- The drain mouth of a drone's liquid tank, and the low point from which the pump draws the last of the load.
- Datum: the flat underside of the tank's keel, measuring downward.
- Tank: HDPE, 3 mm wall, with a 60 mm hole. The flat round it is 90 mm wide.
- Cap: 72 mm thread of 3 mm pitch, three turns, screwed on by hand against a flat 2 mm gasket of 54 mm bore.
- Dip hose: 15 mm outside, hangs in from above and ends 15 mm below the datum.
- Neck and cap together may stand down no more than 50 mm, for the sake of rough ground.
- Pressure is only the liquid's own, under 0.05 bar, but the joint must never weep crop chemicals.
- 60 a year.

A leak-free joint to an HDPE tank means welding, and only HDPE welds to HDPE. At 60 a year the neck is turned from bar, from both ends.

A 59.8 mm spigot enters the hole and an 80 mm flange, 3 mm thick, lies on the flat. The flange's face is spin-welded to the flat, in a ring 10 mm wide; the spigot has 0.1 mm of play all round and only centres it. So the neck stays round and needs no screws through the wall.

It stands 25 mm down from the keel. The hose then ends 10 mm above the mouth, in a pocket that collects the last liquid. The bore is 54 mm, like the gasket's, so nothing catches there and a brush gets in.

Under the thread the wall is 6.75 mm. That makes it stiff against a hand-tightened cap, and gives the gasket a broad face.

The spigot is 2.5 mm long in a 3 mm wall, which leaves 0.5 mm for the weld to sink, so its end never stands above the tank's floor and the last liquid runs into the neck. A spigot of 6 mm would stand 3 mm above the floor and hold back a shallow puddle: about 60 mL on a keel floor of 98 by 235 mm, which neither the pump nor the open drain takes. The length is turned before welding; once welded, the spigot's end is inside the closed tank and awkward to trim.

The model, in build123d:

```python
"""Sump neck."""

import math
from build123d import *

SUMP_NECK = (60, 80, 72, 3, 25, 54, 86)
SPIGOT_L = 2.5  # the tank's wall less 0.5 for the weld to sink, so that no liquid is dammed


def outline(points, plane=Plane.XY):
    """A polygon; a third number rounds that corner."""
    face = Face(Wire.make_polygon([p[:2] for p in points]))
    for x, y, *r in points:
        if r and r[0]:
            face = face.fillet_2d(r[0], [min(face.vertices(), key=lambda v: math.hypot(v.X - x, v.Y - y))])
    return plane * face


def turned(points, axis=Axis.Z, mode=Mode.ADD):
    """Revolves a half section of (diameter, place along the axis)."""
    flat = [(d / 2, s) if axis == Axis.Z else (s, d / 2) for d, s in points]
    revolve(outline(flat, Plane.XZ), axis, mode=mode)


def neck_profile(sizes):
    seat, flange, thread, pitch, high, bore, _ = sizes
    root, start = thread - 1.5 * pitch, 3 + 2 * pitch
    return [(seat - 1.2, -SPIGOT_L), (seat - 0.2, 0.5 - SPIGOT_L), (seat - 0.2, 0), (flange, 0), (flange, 3), (root, 3), (root, start), (thread, start), (thread, high - 0.75 * pitch), (root, high)]


sizes = SUMP_NECK

with BuildPart() as piece:
    turned([(sizes[5], -SPIGOT_L), *neck_profile(sizes), (sizes[5], sizes[4])])

result = piece.part
```
